The driver sets his truck's ride height by winding a spring's upper seat along the shock body. That seat is this part: one on each of four shocks, so 12,000 a year.

It runs on the body's M15 x 0.75 thread, which is 11 mm long; the collar may take up to 5 mm of it. The coil spring below is 18.6 mm outside and, in the tighter of two versions, 16.2 mm inside. It must stay centred. It presses with 5 to 6 N at rest and up to 15 N with the wheel fully up.

The collar has to turn by hand with muddy fingers and no tool, yet keep its place while the truck shakes and lands. Nothing else lies within 2 mm of the spring's outside.

A clamp screw would hold the setting but need a key, so friction does it: a bought 15 x 1 O-ring sits in a groove inside the collar and rubs on the thread. The groove is 16.6 mm in diameter and 1.3 mm wide. Over a 15 mm thread that leaves 0.8 mm for a 1 mm cord, a squeeze of 20%.

The flange is 19.5 mm across and 3 mm thick. It covers the 18.6 mm spring, gives the fingers an edge, and leaves 1.45 mm of metal outside the groove. Below it a spigot, 16 mm across and 1.5 mm long, centres the tighter spring with 0.1 mm of play all round.

On a smooth rim, muddy fingers would slip against the O-ring's drag. The rim therefore has a straight knurl of 1 mm pitch: 61 V-shaped cuts, 0.4 mm deep. At the bottom of the cuts the flange is 18.7 mm across and still covers the spring; cuts of 0.5 mm would bring it down to 18.5 mm. The knurl leaves 1.05 mm of the metal outside the O-ring's groove.

The spigot's wall is only 0.5 mm outside the thread, so the collar is turned from 7075 aluminium. It is then anodised against wear and wet. The whole is 4.5 mm long, with thread on both sides of the groove.

The model, in CadQuery:

```python
"""Collar, drawn upside down: z runs down the shock from the flange's top face, so the spigot points to +z."""

import cadquery as cq

SPRING_D = 18.6
FRONT_COIL = (1.2, 7.5, 9.9)
SPRING_SEAT = SPRING_D - 2 * FRONT_COIL[0] - 0.2
COLLAR = [(19.5, 3), (SPRING_SEAT, 1.5)], [(15, 0.8), (16.6, 1.3), (15, 2.4)]  # an O-ring in the groove brakes it on the thread
KNURL = (61, 0.4)  # cuts round the flange's rim, at 1 mm pitch, and their depth: the flange still covers the spring


def turned(steps):
    """A solid of revolution from (diameter, length) steps, stacked up from z = 0."""
    z, points = 0, [(0, 0)]
    for d, length in steps:
        points += [(d / 2, z), (d / 2, z + length)]
        z += length
    points.append((0, z))
    return cq.Workplane("XZ").polyline(points).close().revolve(360, (0, 0, 0), (0, 1, 0))


outside, inside = COLLAR

rim, thick = outside[0]
cuts, deep = KNURL
knurl = cq.Workplane("XY").polarArray(rim / 2, 0, 360, cuts).polygon(4, 2 * deep).extrude(thick)  # square bars, corner inward, cut 90-degree Vs

result = turned(outside).cut(turned(inside)).cut(knurl)
```
